Four of these lift a storage cabinet off a floor that gets mopped. From the floor up: a plastic foot takes the first 3 mm and plugs into the part, and the cabinet's base starts at 120.

Two members meet the part at right angles, both 30 high and 20 wide, centred 105 up. One runs to the back and is joined for good at the factory. The other runs along the cabinet's width and is fixed by the buyer: its end has a 4 mm plate tapped M6, and the bolt is M6 x 40 with a flat head 14.5 across.

A leg normally carries 295 N. When the loaded cabinet is dragged, two legs may take it all: 590 N each, with 295 N sideways at the floor. 40,000 a year.

Bending from dragging is the load that counts: 295 N × 90 mm, up to the underside of the cross members, is 26.6 N m. A square steel tube, 20 x 20 with a 1.5 wall, has a section modulus of about 600 mm³, so it sees 44 MPa, far below the steel's 235. The 20 width matches the members that meet it, the wall is thick enough to weld easily, and the open lower end takes the plug.

The tube is 117 long, cut square, so its upper end also bears on the base. One hole goes through both walls, 15 below the top. It is 6.6 for the M6 bolt, closer than the frame's 8 mm holes, because this joint sets how square the frame stands. The bolt's head covers nearly all of the tube's 15 mm flat and so bears close to the side walls; its thread passes the 20 of tube and goes right through the plate.

Stock tube is sawn, drilled in a jig, MIG welded to its cross member and powder coated.

CAD program (FreeCAD, mm):

```python
"""Leg, drawn lying along X with its top end at +X. The origin is the tube's middle, 61.5 above the floor; Z runs along the cabinet's width."""

import FreeCAD as App
import Part
from FreeCAD import Vector

LEG_H = 120
TUBE = 20
TUBE_H = 30
TUBE_WALL, TUBE_R, FOOT_H = 1.5, 2.5, 3
CORNER_HOLE = 6.6
LEG_L = LEG_H - FOOT_H
LEG_BOLTS = [(LEG_L - TUBE_H) / 2]


length = LEG_L
height = TUBE
bolts = LEG_BOLTS
hole = CORNER_HOLE


def rounded_bar(width, depth, radius):
    bar = Part.makeBox(length, width, depth, Vector(-length / 2, -width / 2, -depth / 2))
    long_edges = [e for e in bar.Edges if e.BoundBox.XLength > length / 2]
    return bar.makeFillet(radius, long_edges)


bore = rounded_bar(TUBE - 2 * TUBE_WALL, height - 2 * TUBE_WALL, TUBE_R - TUBE_WALL)

tube = rounded_bar(TUBE, height, TUBE_R).cut(bore)
for x in bolts:
    tube = tube.cut(Part.makeCylinder(hole / 2, height + 2, Vector(x, 0, -height / 2 - 1)))

result = tube
Part.show(result)
```
